This bracket holds a round joint motor inside a ball-shaped cover. Datum: the face and axis of the flange it stands on; x and y lie in that face.

- Flange: four M3 at x ±7, y ±13.5; two 3 mm dowels at x ±13.5.
- Motor: 56 mm across, its axis along y, 64 mm above the face. Its back is at y = -28, with four M4 on a 24 mm circle and two 4 mm pins 20 mm apart in height.
- A lead comes up in the middle (12 mm bush) or at y = 15 (7 mm sleeve).
- Cover: inside radius 49.6 mm round the joint's centre. Both halves are screwed to this part.
- It holds 4 mm stop pins: on a 58 mm circle, 28° each side of -y, and 31 mm beyond the motor's axis.
- Load: 15 N m about the motor's axis, 21 N m about the flange's.
- 300 a year.

The flange and the motor's back stand at right angles, so the part is an L. I saw it from 100 x 60 x 6 mm angle in 6061, 34 mm wide. That needs no bend and no weld, and the corner is solid.

The 60 mm foot reaches from behind the motor to y = 26. The leg carries the motor on one side only, since the motor's own bearing takes the joint. 21 N m twist the leg, which gives about 70 MPa of shear where the cover's screws cross it.

The leg's end is milled to an arc of 35 mm round the motor's axis. A square end would hit the cover; the arc clears it by 0.8 mm and leaves 2 mm of metal outside the stop pin.

The motor's pins get one reamed hole and one slot of 4.6 x 4.04 mm, which takes up the error in their distance. The stop pins' holes are reamed to 3.98 mm for a press fit. Three threads in the leg and two in the foot's end hold the cover.

The model, in FreeCAD:

```python
"""Servo saddle."""

import math
import FreeCAD as App
import Part
from FreeCAD import Vector

Y = Vector(0, 1, 0)
Z = Vector(0, 0, 1)
PITCH = {2: 0.4, 3: 0.5, 4: 0.7, 5: 0.8, 6: 1, 8: 1.25}
CLEAR = {2: 2.4, 3: 3.4, 4: 4.5, 5: 5.5, 6: 6.6, 8: 9}
PIN_SLOT = (0.6, 0.04)  # the slot for the second of two locating pins is so much longer and wider than the pin
SERVO_BACK = 28
SERVO_PCD = 24
SERVO_PIN, SERVO_PINS = (4, 4), (-10, 10)  # two locating pins stand out of the horn, and two out of the back: diameter, height; z
MOUNT = 64  # from a ball's centre to the flange that carries it
MOUNT_BOLTS = [(x, y) for x in (-7, 7) for y in (-13.5, 13.5)]
DOWEL = (3, 10)
MOUNT_DOWELS = [(-13.5, 0), (13.5, 0)]
ANGLE_T = 6
SADDLE = (60, 100, 34)
SADDLE_BORE, COVER_SCREW = 12, (9, 41)  # x each side, z
HUB_CABLE = (7, 15)
STOP_PIN, STOP_PCD, STOP_OFFSET = (4, 12), 58, 28  # ISO 8734; the saddle has a hole so many degrees each side of its middle, for a left and a right arm
STOP_PIN_HOLE = STOP_PIN[0] - 0.02  # reamed under size for a press fit
LEG_PIN_R = 31
SADDLE_TIP_R = 35


def sink(d, depth, way, places):
    """Holes from each place along way."""
    return [Part.makeCylinder(d / 2, depth, place, way) for place in places]


def pin_slot(d, depth, place):
    """A slot along z for a pin of that diameter, from its place along y."""
    r = (d + PIN_SLOT[1]) / 2
    h = (d + PIN_SLOT[0]) / 2 - r
    a, b = place + Vector(-r, 0, -h), place + Vector(-r, 0, h)
    c, e = place + Vector(r, 0, h), place + Vector(r, 0, -h)
    outline = Part.Wire([
        Part.LineSegment(a, b).toShape(),
        Part.Arc(b, place + Vector(0, 0, h + r), c).toShape(),
        Part.LineSegment(c, e).toShape(),
        Part.Arc(e, place - Vector(0, 0, h + r), a).toShape(),
    ])
    return Part.Face(outline).extrude(Y * depth)


def circle_of(pcd, count, first=45):
    return [(pcd / 2 * math.cos(a), pcd / 2 * math.sin(a)) for a in (math.radians(first + 360 * k / count) for k in range(count))]


def saddle_stop(side):
    """Where the saddle's pin stands on its flange, on a left (1) or right (-1) arm."""
    return circle_of(STOP_PCD, 1, side * STOP_OFFSET - 90)[0]


SADDLE_Y = SERVO_BACK + ANGLE_T
SADDLE_END = SADDLE[0] - SADDLE_Y


def on_leg(points):
    """Places on the leg's outer face, from x and the distance below the joint's axis."""
    return [Vector(x, -SADDLE_Y, MOUNT - z) for x, z in points]


def cover_screws(side):
    """On the saddle's leg, or on the end of its foot."""
    x, z = COVER_SCREW
    if side > 0:
        return on_leg([(-x, z), (x, z), (0, 0)])
    return [Vector(u, SADDLE_END, ANGLE_T / 2) for u in (-x, x)]


# a reamed hole for the first locating pin, and for the second a slot that points at it and takes up the error in their distance
hole, slot = on_leg([(0, z) for z in SERVO_PINS])
holes = sink(SERVO_PIN[0], ANGLE_T, Y, [hole]) + [pin_slot(SERVO_PIN[0], ANGLE_T, slot)]

for d, points in (
        (CLEAR[3], MOUNT_BOLTS), (DOWEL[0], MOUNT_DOWELS), (SADDLE_BORE, [(0, 0)]), (HUB_CABLE[0] + 0.2, [(0, HUB_CABLE[1])]),
        (STOP_PIN_HOLE, [saddle_stop(1), saddle_stop(-1)])):
    holes += sink(d, ANGLE_T, Z, [Vector(x, y, 0) for x, y in points])

holes += sink(CLEAR[4], ANGLE_T, Y, on_leg(circle_of(SERVO_PCD, 4)))
holes += sink(3, ANGLE_T, Y, cover_screws(1))
# tapped blind, the drill going 3 pitches on
holes += sink(3, ANGLE_T, -Y, cover_screws(-1))
holes += sink(3 - PITCH[3], ANGLE_T + 3 * PITCH[3], -Y, cover_screws(-1))
# the pin is pressed in until it is flush with the leg's outer face
holes += sink(STOP_PIN_HOLE, ANGLE_T, Y, on_leg([(0, -LEG_PIN_R)]))

foot = Part.makeBox(SADDLE[2], SADDLE[0], ANGLE_T, Vector(-SADDLE[2] / 2, -SADDLE_Y, 0))

# the leg ends in an arc round the joint's axis, clear of the cover
x = SADDLE[2] / 2
shoulder = MOUNT + math.sqrt(SADDLE_TIP_R ** 2 - x ** 2)
left, right = Vector(-x, -SADDLE_Y, shoulder), Vector(x, -SADDLE_Y, shoulder)
sides = Part.makePolygon([left, Vector(-x, -SADDLE_Y, 0), Vector(x, -SADDLE_Y, 0), right])
tip = Part.Arc(right, Vector(0, -SADDLE_Y, MOUNT + SADDLE_TIP_R), left).toShape()
leg = Part.Face(Part.Wire(sides.Edges + [tip])).extrude(Y * ANGLE_T)

saddle = foot.fuse(leg).removeSplitter()
result = saddle.cut(holes).removeSplitter()
Part.show(result)
```
